Two carts roll along a track at 142 mm/s, and at each end of travel a pair of inductive switches slows and then stops them; design the target that each cart carries. The switches are M12, look upward, stand 160 mm apart along the track and sense steel within about 3 mm. The nominal gap is 2 mm. The first switch slows the cart and the second stops it, and both must stay covered while it is parked. The target is welded under an upright plate, 120 mm long and 20 mm thick on one cart, 10 mm thick on the other. A loaded cart may tilt it by 8 mrad. Eighty a year, in a dusty workshop.

To cover both switches at once, the target must be longer than their spacing. At 180 mm it reaches 10 mm past each switch's centre, which covers the 6 mm radius of the sensing face and leaves 4 mm for the stopping error.

A length of 20 x 20 mm S235 bar is enough. It is wider than the 12 mm switch, so some sideways play of the cart does no harm. It is also stiff enough to overhang its 120 mm plate without bending.

Tilt matters more than strength. Where the bar is centred under its plate, as on the 10 mm one, 8 mrad over 90 mm moves its ends by 0.7 mm, and the gap stays between 1.3 and 2.7 mm. Under the 20 mm plate it starts flush with one edge, so its far end lies 120 mm from the plate's middle and moves by 1 mm, which the switches still allow. The bar is sawn, welded and painted, with no holes or machining.

The model, in build123d:

```python
"""Cart cam. One on each cart, lower than all else over the switches. At either end the first switch that it covers slows the cart,
the second stops it, and both stay covered while it is parked."""

import math
from collections import namedtuple
from build123d import *

Section = namedtuple("Section", "kind w h wall", defaults=(0, 0))
CAM_BAR = Section("rect", 20, 20)
CART_CAM_L = 180


def rect(x0, x1, y0, y1, r=0):
    with BuildSketch() as sketch:
        with Locations(((x0 + x1) / 2, (y0 + y1) / 2)):
            RectangleRounded(x1 - x0, y1 - y0, r) if r else Rectangle(x1 - x0, y1 - y0)
    return sketch.sketch


def centred(w, h, r=0):
    return rect(-w / 2, w / 2, -h / 2, h / 2, r)


def poly(*corners):
    with BuildSketch() as sketch:
        Polygon(*corners, align=None)
    return sketch.sketch


def discs(d, centres=((0, 0),)):
    with BuildSketch() as sketch:
        with Locations(*centres):
            Circle(d / 2)
    return sketch.sketch


def section_sketch(s):
    """Stock section; a hollow one has corners of two walls' radius (EN 10219)."""
    if s.kind == "box":
        return centred(s.w, s.h, 2 * s.wall) - centred(s.w - 2 * s.wall, s.h - 2 * s.wall, s.wall)
    if s.kind == "angle":
        return poly((0, 0), (s.w, 0), (s.w, s.wall), (s.wall, s.wall), (s.wall, s.h), (0, s.h))
    return discs(s.w) if s.kind == "round" else centred(s.w, s.h)


def layer(sketch, z0, z1, mode=Mode.ADD, plane=Plane.XY):
    extrude(plane.offset(z0) * sketch, z1 - z0, dir=plane.z_dir, mode=mode)


def drill(holes):
    cutters = [Solid.make_cylinder(h.d / 2, h.depth, Plane(h.at, z_dir=h.along)) for h in holes]
    cones = [Solid.make_cone(h.sink / 2, 0, h.sink / 2, Plane(h.at, z_dir=h.along)) for h in holes if h.sink]
    cones += [Solid.make_cone(h.d / 2, 0, 0.3 * h.d, Plane(h.at, z_dir=h.along).offset(h.depth)) for h in holes if h.kind == "blind"]
    for tools in (cutters, cones):
        if tools:
            add(tools, mode=Mode.SUBTRACT)


def with_stock(builder, **stock):
    """The finished piece, with the stock and hole list that its programs are written from."""
    piece = builder.part
    piece.stock = stock
    return piece


section = CAM_BAR
length = CART_CAM_L
holes = ()
bevels = None

with BuildPart() as bar:
    if bevels:
        start, end = (math.tan(math.radians(b)) for b in bevels)
        layer(section_sketch(section), -section.h, length + section.h)
        split(bisect_by=Plane((0, 0, 0), z_dir=(0, -start, 1)), keep=Keep.TOP)
        split(bisect_by=Plane((0, 0, length), z_dir=(0, -end, 1)), keep=Keep.BOTTOM)
    else:
        layer(section_sketch(section), 0, length)
    drill(holes)

result = with_stock(bar, section=section, length=length, holes=list(holes), bevels=bevels)
```
